A robot vacuum's brush is driven by a belt at its end, and hair must stay out of it. Design the inner half of the housing, which also carries the motor; 10,000 a year.

Datum: the brush axis, on the flat end of the brush chamber; outboard is positive, and offsets are forward and up.

- The chamber has a 20.4 mm round-topped notch on the axis and two 2.3 mm pilots: 3.1 forward, 29.6 up; and 11.2 rearward, 27.6 up. The brush turns 4.8 mm inboard. The hexagon that drives it turns 4 mm inboard, where it is 15 mm over its corners, on a 10.4 mm neck that reaches out to the spindle bearing.
- Spindle bearing: 8 x 16 x 5 mm, from -1.5 to 3.5, pressed in from outboard. It locates the spindle.
- Motor: 105 g, shaft 36.6 forward, 27.6 up, face at 0. Its boss is 10 mm across, 2 high; two M2.5 holes lie 8 mm either side, square to the line of shafts. The belt needs 0.5 mm of adjustment each way.
- The outer half meets this one at 9. Its rim runs 19 mm round the brush axis and 14 mm round the motor's, with an inner rebate 1.6 mm deep that leaves a 1 mm lip. Its third screw is 45.3 forward, 42.7 up.

The belt's working pull reaches about 8 N in a jam; the brush turns at 1,800 rpm.

The housing must hold a bearing and a motor in line while the belt pulls them together. I die-cast it in zinc, which fills 2 mm walls and gives the bearing a metal seat that can be bored true. The walls have 2 degrees of draft.

The bearing sits lower than the floor allows, so a boss 20 mm across stands 3 mm through the chamber's notch. Its seat is bored to 15.99 mm for a press fit, and a lip with a 13 mm opening stops the outer ring. It ends 1.8 mm short of the turning brush and 1 mm short of the hexagon that drives it.

The motor's boss and screws get slots 1 mm longer than their holes, along the line of the shafts, to set the belt. The floor is 2 mm thick, as deep as the motor's boss.

A tongue 0.9 mm thick and 1.4 mm high enters the other half's rebate and keeps hair out. Two bored posts carry screws right through into the chamber, so they clamp the whole drive to it. The third post is blind, with a 2.6 mm pilot. At its root it stands only 0.3 mm from the housing's wall, and die steel that thin, standing 6.5 mm deep, would soon break. So a web 5 mm wide joins post and wall over the post's whole height, and the steel beside it is at least 1.7 mm thick.

The model, in CadQuery:

```python
"""Belt case, drawn about the brush axis: x points rearward, y up, z outboard. z = 0 is the parting, 9 mm outboard of the chamber's end."""

import math
import cadquery as cq

CAST = 2.0  # degrees of draft on die castings
THIN = 2.5
BOSS = 6.6
ZINC_PILOT = 2.6
CLEAR = 3.3
EAR = 8
LEAD_IN = 0.4
SEAT = 0.01
CASE_WALL = 2
B688 = (8, 10.6, 16, 5)
BELT_APART = 45.85
BELT_ANGLE = 143
BELT_X = 143.4
BELT_IN = -9
SPINDLE_X = 137.9
BELT_EARS = (96, 68)
BELT_EAR_R = 29.8
BRUSH_SCREWS = 8
BELT_SET = 0.5


def polar(r, angle, centre=(0, 0)):
    return centre[0] + r * math.cos(math.radians(angle)), centre[1] + r * math.sin(math.radians(angle))


def level(z):
    return cq.Workplane("XY", origin=(0, 0, z))


def band(a, b):
    """The outline of a band drawn anticlockwise round two circles (x, y, r)."""
    way = math.degrees(math.atan2(b[1] - a[1], b[0] - a[0]))
    side = math.degrees(math.acos((a[2] - b[2]) / math.dist(a[:2], b[:2])))
    return (
        level(0)
        .moveTo(*polar(a[2], way + side, a))
        .threePointArc(polar(a[2], way + 180, a), polar(a[2], way - side, a))
        .lineTo(*polar(b[2], way - side, b))
        .threePointArc(polar(b[2], way, b), polar(b[2], way + side, b))
        .close()
    )


def drill(body, d, centres, mouth, depth=None):
    """Bores with a lead-in at the mouth."""
    return body.copyWorkplane(level(mouth)).pushPoints(centres).cskHole(d, d + 2 * LEAD_IN, 90, depth)


BRUSH_MOTOR = polar(BELT_APART, BELT_ANGLE)
BELT_SCREWS = [*(polar(BELT_EAR_R, a) for a in BELT_EARS), polar(17.4, 120, BRUSH_MOTOR)]


def belt_case_plan(inset=0):
    return band((0, 0, 19 - inset), (*BRUSH_MOTOR, 14 - inset))


floor = BELT_IN + CASE_WALL
mouth = SPINDLE_X - BELT_X
lip = mouth - B688[3]

# joins the third post to the wall, in place of a thin blade of die steel; the room is cut out after it
web = (
    cq.Workplane("XY", origin=(*BRUSH_MOTOR, -THIN))
    .transformed(rotate=(0, 0, 120))
    .center((9 + 17.4) / 2, 0)
    .rect(17.4 - 9, 5)
    .extrude(BELT_IN + THIN, taper=CAST)
)

case = belt_case_plan().extrude(BELT_IN, taper=CAST).faces("<Z").edges().fillet(1.2).union(web)
for p, q in zip(BELT_SCREWS, ((-5, 15), (5, 12), polar(9, 120, BRUSH_MOTOR))):
    case = case.union(band((*p, EAR / 2 - 0.3), (*q, 5)).extrude(-THIN, taper=CAST))

room = belt_case_plan(CASE_WALL).extrude(floor, taper=CAST).faces("<Z").edges().fillet(0.6)
tongue = belt_case_plan(1.1).extrude(1.4).cut(belt_case_plan(CASE_WALL).extrude(1.4))
case = case.cut(room).union(tongue)

# screw posts, and the bearing's hub on both sides of the floor
case = (
    case.union(level(-THIN).pushPoints(BELT_SCREWS).circle((BOSS - 0.2) / 2).extrude(BELT_IN + THIN, taper=CAST))
    .union(level(floor).circle(10).extrude(lip - 1.5 - floor, taper=CAST))
    .union(level(floor).circle(10).extrude(mouth - floor, taper=CAST))
)

case = drill(case, B688[2] - SEAT, [(0, 0)], mouth, B688[3])
case = drill(case, CLEAR, BELT_SCREWS[:2], 0)
case = drill(case, ZINC_PILOT, BELT_SCREWS[2:], 0, -(BELT_IN + 1.4))
case = case.cut(level(lip).circle(13 / 2).extrude(-2, taper=CAST))

# slots, to set the belt
for d, centre in ((10.1, BRUSH_MOTOR), *((2.8, polar(BRUSH_SCREWS, BELT_ANGLE + a, BRUSH_MOTOR)) for a in (90, 270))):
    slot = level(floor).center(*centre).slot2D(d + 2 * BELT_SET, d, BELT_ANGLE)
    case = case.cut(slot.extrude(BELT_IN - floor, taper=-CAST))

result = case
```
